A 54 kg bench instrument stands on a flat base plate 600 wide, its underside 10 mm above the bench, and needs a support under the middle of each side, carrying up to 265 N into a stick-on rubber foot 20 across and 2 thick. Measured from the plate's front left corner, M5 threads for it are at x 30, y 182 and 262, and on the right at x 570 with the same y; screw heads 7 across and 4 high hang below the plate at x 12, y 80, 300 and 352, and on the right at x 588, y 352, and the one at y 300 must stay reachable with a key. Acid may drip on it, and we need 240 a year, preferably one piece for both sides.

The rubber takes 2 of the 10 mm, so the pad is 8 thick. That is a stock size of flat bar: 60 × 8 aluminium, sawn to 200, drilled and powder coated against drips. Spread over the rubber's 314 mm², 265 N is under 1 MPa, so strength decides nothing.

The two M5 holes are countersunk from below, 80 apart, and keep the heads off the bench. The rubber sticks midway between them. The pad runs from y 142 to 342, which leaves 6.5 mm to the screw head at y 352. It does cover the one at y 300, so a 10 mm hole there clears the 7 mm head and lets the key in. On the right side that hole has no use, but it saves a second part.

The model, in CadQuery:

```python
"""Foot pad.

x runs from the middle of its width, y backwards from its front end, z up from its underside.
From the plate's front left corner this origin lies at x 30, y 142, and for the right pad at x 570, y 142.
"""

import cadquery as cq

FLANGE_HOLE = 12
CLEAR = {3: 3.4, 4: 4.5, 5: 5.5, 6: 6.6}
SINK = {3: 6.7, 4: 9, 5: 11.2}  # countersinks for ISO 10642
FOOT_W = 60
FOOT_T = 8
PAD_Y, PAD_L = 142, 200  # the two side pads
PAD_HOLES = (40, 120)
PAD_WAY_D = 10  # lets a key reach the screw at the plate's y 300
SPLIT_X = 298
DECK_FIXINGS = [(x, y) for x in (FLANGE_HOLE, SPLIT_X - FLANGE_HOLE) for y in (80, 300)]
PAD_WAY_AT = (FLANGE_HOLE - FOOT_W / 2, DECK_FIXINGS[1][1] - PAD_Y)

# seen from below, with its local x along the pad
underside = cq.Plane(origin=(0, 0, 0), xDir=(0, 1, 0), normal=(0, 0, -1))

pad = (
    cq.Workplane("XY")
    .box(FOOT_W, PAD_L, FOOT_T, centered=(True, False, False))
    .copyWorkplane(cq.Workplane(underside))
    .pushPoints([(y, 0) for y in PAD_HOLES])
    .cskHole(CLEAR[5], SINK[5], 90)
    .copyWorkplane(cq.Workplane("XY"))
    .pushPoints([PAD_WAY_AT])
    .circle(PAD_WAY_D / 2)
    .cutThruAll()
)

result = pad
```
